One gearmotor raises a carriage by two toothed belts, one in each of two masts. This shaft joins the motor to both belt pulleys. Positions run along it from the middle between the masts.

- Pulleys: bore 20 mm, pitch radius 38.2 mm, centred at ±425 mm, hubs from 400 to 440 mm, keys 6 mm wide.
- Four 6004 bearings (20 × 42 × 12 mm), at −456 to −444, −381 to −369, 369 to 381 and 473 to 485 mm.
- Gearmotor: hollow shaft, bore 20 mm, 6 mm key, from 487 to 552 mm.
- Peak torque 80 N m at the motor, half of it passing to the far pulley. Each belt pulls its pulley up with up to 2,100 N.
- With 17 N m passing across, the far side may lag by 0.5 mm at the belt.
- 250 rpm, both ways. 60 a year.

Everything that sits on the shaft has a 20 mm bore, so only the part between the inner bearings is free. I leave it at the full 22.2 mm of the bright C45 bar. That saves turning 738 mm, gives the inner bearings shoulders at ±369 mm, and stiffens the long span. At 17 N m the far pulley lags by 0.3 mm at the belt.

Both ends are turned to 20 mm with 1 mm chamfers, and 60° centre holes, 4.25 mm across, support the bar. In a plain 90° cone a 60° lathe centre would stand on its point alone and find no seat. Here the point would reach 3.7 mm deep, so a 2 mm pilot, 4.5 mm deep from the shaft's end, keeps it clear. The key seats are 3.5 mm deep: 36 mm long at ±420 mm for the pulleys, 50 mm long at 515 mm for the motor.

The near pulley's key seat is the weakest place. Taking only the 16.5 mm round left under it, bending gives 54,500 / 441 = 124 MPa and torsion 80,200 / 882 = 91 MPa, about 200 MPa combined. Cold-drawn C45 yields above 400 MPa. The bending also reverses with every turn. On the full 20 mm it is 54,500 / 785 = 69 MPa, which the key seat's ends about double, to 140 MPa. The torque swings between nothing and its peak, which adds about 40 MPa of alternating torsion there: √(140² + 3 × 40²) = 156 MPa. Turned C45 with a tensile strength of 650 MPa endures about 0.5 × 650 × 0.7 = 230 MPa, so the shaft lasts. The shaft ends at 542 mm, inside the hollow shaft.

CAD program (CadQuery, mm):

```python
"""Lift shaft."""

import cadquery as cq

BOTH = (1, -1)
PL12 = 19.05
KEY, LONG_KEY = (6, 36, 3.5, 2.8), (6, 50, 3.5, 2.8)  # DIN 6885 A: width, length, depth in the shaft, depth in the hub
AT10 = dict(hub=(45, 10))  # ISO 17396 belts and their pulleys
CENTRE_HOLE = (2, 4.25, 4.5)  # 60 degrees: pilot, across, depth
CROSS_X = 378.5
SHAFT_BAR = 22.225
SHAFT_SEAT = 20
SHAFT_X = (-456, 542)
BELT_X = 425
BLOCK_T = PL12
SHAFT_SHOULDER = CROSS_X - BLOCK_T / 2


def centre_hole(z, way):
    """A 60 degree seat for a lathe centre, with a pilot that clears its point."""
    pilot, across, depth = CENTRE_HOLE
    seat = (across - pilot) / 2 * 3 ** 0.5
    return (
        cq.Workplane("XZ")
        .polyline([(0, z), (across / 2, z), (pilot / 2, z - way * seat), (pilot / 2, z - way * depth), (0, z - way * depth)])
        .close()
        .revolve(360, (0, 0), (0, 1))
    )


def keyway(z, radius, size=KEY):
    """The seat of a parallel key in a shaft along Z."""
    w, length, depth, _ = size
    return cq.Workplane("YZ", origin=(radius - depth, 0, z)).slot2D(length, w, 90).extrude(w)


def shaft_profile(bar, d, start, shoulders, end):
    """A shaft that is turned to d outside its two shoulders."""
    r, c = d / 2, 1
    return [(0, start), (r - c, start), (r, start + c), (r, shoulders[0]), (bar / 2, shoulders[0]), (bar / 2, shoulders[1]), (r, shoulders[1]), (r, end - c), (r - c, end), (0, end)]


SHAFT_KEYS = [(s * (BELT_X - AT10["hub"][1] / 2), KEY) for s in BOTH] + [(SHAFT_X[1] - 2 - LONG_KEY[1] / 2, LONG_KEY)]


def make_lift_shaft():
    shaft = (
        cq.Workplane("XZ")
        .polyline(shaft_profile(SHAFT_BAR, SHAFT_SEAT, SHAFT_X[0], (-SHAFT_SHOULDER, SHAFT_SHOULDER), SHAFT_X[1]))
        .close()
        .revolve(360, (0, 0), (0, 1))
    )
    for z, size in SHAFT_KEYS:
        shaft = shaft.cut(keyway(z, SHAFT_SEAT / 2, size))
    for z, way in zip(SHAFT_X, (-1, 1)):
        shaft = shaft.cut(centre_hole(z, way))
    return shaft


result = make_lift_shaft()
```
